This part joins a robot joint's gear to the next arm link; 600 a year. Datum is the link's face, with plus toward the gear.

- Gear: output face at +10, with a 30 mm centring bore and eight M5 threads on a 52 mm circle. M5 cap screws enter from the link's side.
- Link: recess 90 mm across and 6 deep, and ten M4 screws on a 100 mm circle with 8.5 mm washers. The joint must come off with these screws only loosened. An M3 set screw points inward at -3, midway between two of them, to fix the angle.
- A 16 mm wire tube is glued in on the axis, from +10 inward. A flanged bush, 14 mm across, is pressed in before it from the link's side, to guard the wires.
- The joint's housing begins at +8.5; the M4 heads, 3.6 mm high with washer, must fit before it.
- A fixed sealing ring, 112 mm in bore, covers +2.3 to +10.5. The outside is 116 mm.

Peak torque 150 Nm in work, and about 240 Nm when the joint's brake catches at speed: its clutch slips at 2.4 Nm, behind the 101:1 gear. The shoulder's torque tilts the base joint's flange, so the tilting moment reaches 240 Nm too.

Ten keyholes let the joint off with its screws in place. Each has a 9 mm round end for the washer and a 4.4 mm slot. A twist of 11.5° moves the screw 10 mm, so the washer ends 1.3 mm clear of the round end and bears on solid metal.

The slotted plate is 4.5 mm thick. With the 3.6 mm heads that makes 8.1 of the 8.5 mm available. An M4 at 3 Nm pulls about 3,750 N; ten of them hold 281 Nm by friction at 0.15, against 150 in work and 240 when the brake catches, a margin of 1.17. Tilting adds 960 N to the worst screw. The eight M5 are class 12.9 and go in at 9 Nm: about 9,000 N each, which also holds 281 Nm. On their smaller circle tilting adds 2,300 N to the worst one, a quarter of its pull, so the joint stays closed. I take 7075-T6, whose high yield leaves ample margin under the washers.

A 66 mm dish sinks the M5 heads. Spigots of 89.91 and 29.96 mm centre link and gear, and a 3.1 mm hole takes the set screw. The edge is stepped to 111.8 mm, so the sealing ring runs free. All the round faces are turned; the keyholes are milled.

The model, in CadQuery:

```python
"""Large output flange. The link's face, the brief's datum, lies at z = -70, and the gear is toward +z."""

from math import cos, radians, sin
import cadquery as cq

SPIGOT_H, ALIGN_DEPTH = 5.5, 3  # coupling spigots
FIT = 0.04
SPIGOT_FIT = 0.09
GLUE = 0.1

r, out, plate, lip = 58, 70, 4.5, 2
m, n, bolt_r, twist, washer = 4, 10, 50, 11.5, 8.5
gear_face, gear_n, out_m, out_r = -60, 8, 5, 26  # size 25 gear
hub, dish, centre, tube, wire_bush = 76, 66, 30, 16, 14

face, back, floor = -out, -out + plate, gear_face - plate
seam = face + lip
spigot_r = 90 / 2
spigot = spigot_r - SPIGOT_FIT / 2
spigot_end = face - SPIGOT_H
bush_r = wire_bush / 2
centre_r = (centre - FIT) / 2
tube_r = (tube + GLUE) / 2
centre_end = gear_face + 8


def polar(r, angle, *z):
    return (r * cos(radians(angle)), r * sin(radians(angle)), *z)


def keyholes():
    """The screw heads pass the round ends, and a twist brings the shanks to the ends of the slots."""
    half = (m + 0.4) / 2
    inner, outer = bolt_r - half, bolt_r + half
    keyhole = (
        cq.Workplane("XY", origin=(0, 0, face))
        .moveTo(outer, 0)
        .threePointArc(polar(outer, twist / 2), polar(outer, twist))
        .lineTo(*polar(inner, twist))
        .threePointArc(polar(inner, twist / 2), (inner, 0))
        .threePointArc((bolt_r, -half), (outer, 0))
        .close()
        .extrude(plate)
        .moveTo(*polar(bolt_r, twist))
        .circle(washer / 2 + 0.25)
        .extrude(plate)
    )
    return [keyhole.rotate((0, 0, 0), (0, 0, 1), (k + 0.5) * 360 / n) for k in range(n)]


# (radius, z) corners
flange = (
    cq.Workplane("XZ")
    .polyline([
        (bush_r, floor + 0.3), (bush_r + 0.3, floor),
        (dish / 2, floor),
        (dish / 2, face - -1), (dish / 2 + 1, face),
        (spigot - 3, face),
        (spigot - 3, spigot_end + 0.5), (spigot - 2.5, spigot_end),
        (spigot - 0.5, spigot_end), (spigot, spigot_end + 0.5),
        (spigot, face),
        (r - 0.3, face), (r, face + 0.3),
        (r, seam), (r - 2.1, seam),
        (r - 2.1, back), (hub / 2, back),
        (hub / 2, gear_face - 0.5), (hub / 2 - 0.5, gear_face),
        (centre_r, gear_face),
        (centre_r, centre_end - 0.5), (centre_r - 0.5, centre_end),
        (tube_r + 0.5, centre_end), (tube_r, centre_end - 0.5),
        (tube_r, gear_face), (bush_r, gear_face),
    ])
    .close()
    .revolve(360, (0, 0, 0), (0, 1, 0))
)

for keyhole in keyholes():
    flange = flange.cut(keyhole)

output_holes = (
    cq.Workplane("XY", origin=(0, 0, floor))
    .polarArray(out_r, 180 / gear_n, 360, gear_n)
    .circle((out_m + 0.4) / 2)
    .extrude(plate)
)

angle = 720 / n
spigot_hole = (
    cq.Workplane(cq.Plane(
        origin=polar(spigot_r, angle, face - ALIGN_DEPTH),
        xDir=(0, 0, 1),
        normal=polar(-1, angle, 0),
    ))
    .circle(3.1 / 2)
    .extrude(3.5)
)

result = flange.cut(output_holes).cut(spigot_hole)
```
